Two thin discs roll along the ground on either side of a spray nozzle and mask the edges of the line. Each needs a hub, 400 a year in all.

The disc is 140 mm in diameter and 4 mm thick, with a 20 mm bore and three M3 × 10 screws on a 30 mm circle, put in from the line's side. Take the disc's face towards the line as datum: apart from the screw heads, nothing of the hub may stand out beyond it. The hub turns on a shoulder screw, 7.98 mm in diameter, whose shoulder is 12 mm long between a flat head on the line's side and a steel leg. The leg is wider than the screw and must not rub on disc or screws.

Each disc carries up to 10 N and turns at 136 rpm. Wet paint, grit and hosing are normal, and nobody will grease it.

At 10 N and 136 rpm the bearing has an easy life: 10 N on 8 × 11.7 mm is 0.1 MPa, at under 0.06 m/s. Ball bearings would only collect paint. So hub and bearing are one piece of turned acetal, which runs dry on steel and doesn't swell much in water.

A 19.9 mm spigot, 4 mm long, centres the disc and ends flush with its face. Behind it, a 40 mm flange, 7 mm thick, backs the disc. The three M3 threads go through it, and a 10 mm screw gets 6 mm of grip after the disc.

The hub is 11.7 mm long on a 12 mm shoulder, so it keeps 0.3 mm of end play however tight the screw is. The last 0.7 mm is a collar of only 16 mm in diameter. It alone touches the leg and holds the flange clear. The bore is 8.05 mm.

The model, in build123d:

```python
"""Disc hub."""

import math
from functools import cache
from build123d import *

DISC_T = 4
DISC_PCD = 30
HUB_FLANGE = 7
HUB_W = 12
LOW = (Align.CENTER, Align.CENTER, Align.MIN)
UP = (0, 0, 1)
DOWN = (0, 0, -1)


def at(point, way=UP, x=None):
    return Location(Plane(origin=point, x_dir=x, z_dir=way))


def polar(r, angle):
    return r * math.cos(math.radians(angle)), r * math.sin(math.radians(angle))


def circle_of(d, count, start=0):
    return [polar(d / 2, start + 360 * k / count) for k in range(count)]


def level(points, z):
    return [(x, y, z) for x, y in points]


def boss(points, way, d, length, mode=Mode.ADD):
    with Locations(*[at(p, way) for p in points]):
        Cylinder(d / 2, length, align=LOW, mode=mode)


def hole(points, way, d, depth):
    boss(points, way, d, depth, Mode.SUBTRACT)


def turned(*corners, mode=Mode.ADD):
    """Revolves an outline of (diameter, z) about z."""
    with BuildSketch(Plane.XZ) as half:
        Polygon(*[(d / 2, z) for d, z in corners], align=None)
    revolve(half.sketch, Axis.Z, mode=mode)


@cache
def make_disc_hub():
    with BuildPart() as hub:
        back = DISC_T + HUB_FLANGE
        turned((8.05, 0), (18.9, 0), (19.9, 0.5), (19.9, DISC_T), (40, DISC_T), (40, back), (16, back), (16, HUB_W - 0.3), (8.05, HUB_W - 0.3))
        hole(level(circle_of(DISC_PCD, 3), back), DOWN, 3, HUB_FLANGE)
    return hub.part


result = make_disc_hub()
```
